In the wet gear train of a pool robot, one shaft-like gear takes the drive from inside the flank, through the side frame, into the wheel. Axial measures start at its inner toothed face, in mm.
- Driven by a 74-tooth gear, module 1.5, 20°, centre distance 75, teeth from 0 to 8.
- Drives the wheel's 45-tooth gear, same module, centre distance 45, teeth from 48.5 to 56.5.
- The wheel needs 1.5 N m, 3 N m at peak, at 23 rpm, and must turn three times slower than this gear.
- Inner bearing: a fixed polyethylene bush, 30 outside, from −0.3 to 7.7. Its press fit may creep, so this gear must also keep it on its stub.
- Outer bearing: a fixed bush of bore 26.4, narrowing to 26.2, from 36 to 44. It sits in the side frame, which is pushed on from outside after the gear is in place.
- Gritty, chlorinated water and no grease. 40,000 a year.

The centre distances settle the teeth: 75 / 0.75 − 74 = 26 and 45 / 0.75 − 45 = 15. At peak the small gear carries 1.0 N m / 11.25 mm = 89 N. Over the 7 mm that the teeth share, this gives about 29 MPa at the root, before any notch effect. Sharp corners at the tooth roots could double this to about 58 MPa, too near acetal's yield of some 65 MPa. The roots of both gears are therefore rounded to 0.4 mm: the factor falls to about 1.5 and the peak to about 44 MPa, which acetal bears. Acetal also runs wet without grease. Both gears are moulded in one piece, so they run true to each other.

The inner end runs on the outside of its bush, inside the large gear, and a step in the bore keeps the bush from creeping off. The outer journal is 26.15 mm, just over the small gear's 25.5 mm tip circle, so the side frame with its bush slides on over the teeth.

A stepped bore follows the outside and leaves walls of about 2.5 to 2.8 mm, so the long piece shrinks evenly.

CAD program (FreeCAD, mm):

```python
"""Cluster gear."""

import math
import FreeCAD as App
import Part
from FreeCAD import Vector

WALL = 2.5
SEAM = 0.3
DRAFT, FIT_DRAFT = 0.7, 0.6  # on walls; on journals and their seats
MODULE, BACKLASH, GEAR_W, INNER_GEARS, OUTER_GEARS = 1.5, 0.3, 8, 104, 151.5
CLUSTER_T = 26
SMALL_T = 15
ROOT_R = 0.4  # rounds the tooth roots, below the reach of the mating tips
CLUSTER_BUSH_D = 30
CLUSTER_BUSH_BORE = 26.4
CLUSTER_BUSH_L = 8
FRAME_OUT = 148
Z = Vector(0, 0, 1)


def polar(r, angle):
    return Vector(r * math.cos(math.radians(angle)), r * math.sin(math.radians(angle)), 0)


def slope(angle):
    return math.tan(math.radians(angle))


def cone(at, d, length, angle=DRAFT):
    """A boss or core of diameter d at its start, narrowing by the draft angle."""
    return Part.makeCone(d / 2, d / 2 - length * slope(angle), length, at, Z)


def journal(at, d, length):
    """A journal or its seat, with the least draft."""
    return cone(at, d, length, FIT_DRAFT)


def gear_wire(teeth, z=0.0, inset=0.0):
    """Involute teeth of 20 degrees, the first on +x, with the whole outline drawn in by the inset."""
    pitch = MODULE * teeth / 2
    base, tip, root = pitch * math.cos(math.radians(20)), pitch + MODULE, pitch - 1.25 * MODULE

    def involute(r):
        a = math.acos(min(base / r, 1))
        return math.tan(a) - a

    def half(r):
        return math.degrees((math.pi * MODULE - BACKLASH) / (4 * pitch) + involute(pitch) - involute(r))

    # flank, as an arc from the base circle to the tip
    low, middle, high = (polar(r, half(r)) for r in (base, (base + tip) / 2, tip))
    circle = Part.Circle(low, middle, high)
    center, radius = circle.Center, circle.Radius - inset

    def meet(point, way):
        """Where the flank meets the line through the point."""
        foot = point + way * (center - point).dot(way)
        return foot + way * math.sqrt(radius ** 2 - (foot - center).Length ** 2)

    side = half(base)
    normal = polar(1, side + 90)
    flank_start = meet(low - normal * inset, polar(1, side))
    flank_end = meet(high - Vector(inset, 0, 0), Vector(0, 1, 0))
    flank_mid = center + ((flank_start + flank_end) * 0.5 - center).normalize() * radius

    # root rounding, between the radial side and the floor of the gap
    gap = 180 / teeth
    beta = math.radians(gap - side)
    axis = polar(1, gap)
    x = root * math.cos(beta) + ROOT_R
    y = (x * math.sin(beta) - ROOT_R) / math.cos(beta)
    round_center = axis * x + polar(1, gap - 90) * y
    round_r = ROOT_R + inset
    upper = [flank_end, flank_mid, flank_start,
             round_center - normal * round_r,
             round_center - (normal + axis).normalize() * round_r,
             round_center - axis * round_r]
    tooth = [Vector(p.x, -p.y, 0) for p in reversed(upper)] + upper

    rows = []
    for k in range(teeth):
        turn = App.Rotation(Z, k * 360 / teeth)
        rows.append([turn.multVec(p) + Vector(0, 0, z) for p in tooth])
    edges = []
    for p, following in zip(rows, rows[1:] + rows[:1]):
        edges += [
            Part.Arc(p[0], p[1], p[2]).toShape(),
            Part.LineSegment(p[2], p[3]).toShape(),
            Part.Arc(p[3], p[4], p[5]).toShape(),
            Part.LineSegment(p[5], p[6]).toShape(),
            Part.Arc(p[6], p[7], p[8]).toShape(),
            Part.LineSegment(p[8], p[9]).toShape(),
            Part.Arc(p[9], p[10], p[11]).toShape(),
            Part.LineSegment(p[11], following[0]).toShape(),
        ]
    return Part.Wire(edges)


def toothed(teeth, z=0.0):
    return Part.Face(gear_wire(teeth, z)).extrude(Vector(0, 0, GEAR_W))


CLUSTER_STEP, CLUSTER_END = FRAME_OUT - CLUSTER_BUSH_L - SEAM - INNER_GEARS, OUTER_GEARS - INNER_GEARS


def cluster_bore():
    """It runs on the outside of the inner bush, and a step keeps that bush on its stub."""
    step, end, r = CLUSTER_STEP, CLUSTER_END, CLUSTER_BUSH_D / 2 + 0.15
    points = [(r, 0), (r - GEAR_W * slope(FIT_DRAFT), GEAR_W), (14.65, GEAR_W), (14.35, step - WALL), (10.5, step - WALL), (10.35, end - WALL),
              (6.7, end - WALL), (6.55, end + GEAR_W)]
    return [Part.makeCone(r0, r1, z1 - z0, Vector(0, 0, z0), Z)
            for (r0, z0), (r1, z1) in zip(points[::2], points[1::2])]


step, end = CLUSTER_STEP, CLUSTER_END
small_gear = Part.makeLoft([gear_wire(SMALL_T, end), gear_wire(SMALL_T, end + GEAR_W, GEAR_W * slope(FIT_DRAFT))], True, True)
gear = toothed(CLUSTER_T).multiFuse([
    cone(Vector(0, 0, GEAR_W), 34.4, step - GEAR_W),
    journal(Vector(0, 0, step), CLUSTER_BUSH_BORE - 0.25, end - step),
    small_gear,
])
for core in cluster_bore():
    gear = gear.cut(core)

result = gear
Part.show(result)
```
